Under the tank of a spraying drone hang a diaphragm pump of 0.34 kg and a small flow meter, and one part has to carry both. Take the pump's top face as height zero and the machine's centre line as x = 0. The pump has four M4 threads at x ±28, y 54 and 94 mm. The plastic tank has four M5 threads at x ±48, y 20 and 48 mm, which moulding shrinkage can shift by up to 1 mm; they are reached through 3 mm spacers. The meter lies along y with its axis at x −20, 81 mm down. Its 13.2 mm threaded spigot points forward into a tee, and the two can clamp a 2 mm wall between them at y 6 to 8 mm. A hard landing gives 3 g, and there is constant vibration and spray. We build 1,000 a year.

The load is small, about 0.34 × 9.81 × 3 = 10 N from the pump, so 2 mm sheet is enough. At 1,000 a year I cut it by laser and make one bend, which needs no die of its own. 5052 bends well and, anodised, withstands the spray.

The flat part lies between tank and pump. Its tank holes are 7 mm for M5 screws, which gives 1 mm of play each way for the tank's shrinkage. Each of these screws needs a washer of 15 mm under its head: at full shift a 9.5 mm button head alone would overlap the hole's edge by only 0.25 mm on one side. The pump's holes are 4.5 mm, since those threads are accurate.

At the front edge a leg bends down by 93 mm, with a 2 mm inside radius. A 13.5 mm hole, 81 mm down, passes the meter's spigot, and meter and tee clamp the leg between them without a bracket or screws. The leg narrows from 106 mm at the bend to 28 mm at its lower end, and the plate narrows towards the pump's rear, to save weight.

The part in CadQuery (millimetres):

```python
"""Pump plate. Carries the pump; the flow meter passes through its leg. z = 0 is the underside."""

import math
import cadquery as cq

TANK_FLOOR = 200
PLATE_T = 2
PUMP_PLATE_HOLE = 7
PUMP_SPACER = 3
PUMP_PLATE_SCREWS = [(x, y) for x in (-48, 48) for y in (20, 48)]
PUMP_SCREWS = [(x, y) for x in (-28, 28) for y in (54, 94)]
PUMP_TOP = TANK_FLOOR - PUMP_SPACER - PLATE_T
METER_X = -20
METER_Y = 6
METER_Z = 114
BEND_R = 2


def both_sides(half):
    return [*half, *[(-x, y) for x, y in reversed(half)]]


PUMP_PLATE_PLAN = both_sides([(57, METER_Y + PLATE_T + BEND_R), (57, 58), (35, 102)])
METER_TAB = (106, PUMP_TOP - METER_Z + 12)
METER_LEG = [
    (-METER_TAB[0] / 2, -BEND_R),
    (-METER_TAB[0] / 2, -10),
    (METER_X - 14, -METER_TAB[1]),
    (METER_X + 14, -METER_TAB[1]),
    (METER_TAB[0] / 2, -10),
    (METER_TAB[0] / 2, -BEND_R),
]

plate = (
    cq.Workplane("XY")
    .polyline(PUMP_PLATE_PLAN).close()
    .extrude(PLATE_T)
    .edges("|Z").fillet(4)
    .faces(">Z").workplane(origin=(0, 0, 0))
    .pushPoints(PUMP_PLATE_SCREWS).hole(PUMP_PLATE_HOLE)
    .faces(">Z").workplane(origin=(0, 0, 0))
    .pushPoints(PUMP_SCREWS).hole(4.5)
)

# A square bend, centred below the edge of the plate
bend_y = PUMP_PLATE_PLAN[0][1]
outer_r = BEND_R + PLATE_T
c45 = math.sqrt(0.5)
bend = (
    cq.Workplane("YZ", origin=(0, bend_y, -BEND_R))
    .moveTo(0, outer_r)
    .threePointArc((-outer_r * c45, outer_r * c45), (-outer_r, 0))
    .lineTo(-BEND_R, 0)
    .threePointArc((-BEND_R * c45, BEND_R * c45), (0, BEND_R))
    .close()
    .extrude(METER_TAB[0] / 2, both=True)
)

# The leg, tapering toward the flow meter
leg = (
    cq.Workplane("XZ", origin=(0, METER_Y + PLATE_T, 0))
    .polyline(METER_LEG).close()
    .moveTo(METER_X, METER_Z - PUMP_TOP).circle(13.5 / 2)
    .extrude(PLATE_T)
)

result = plate.union(bend).union(leg)
```
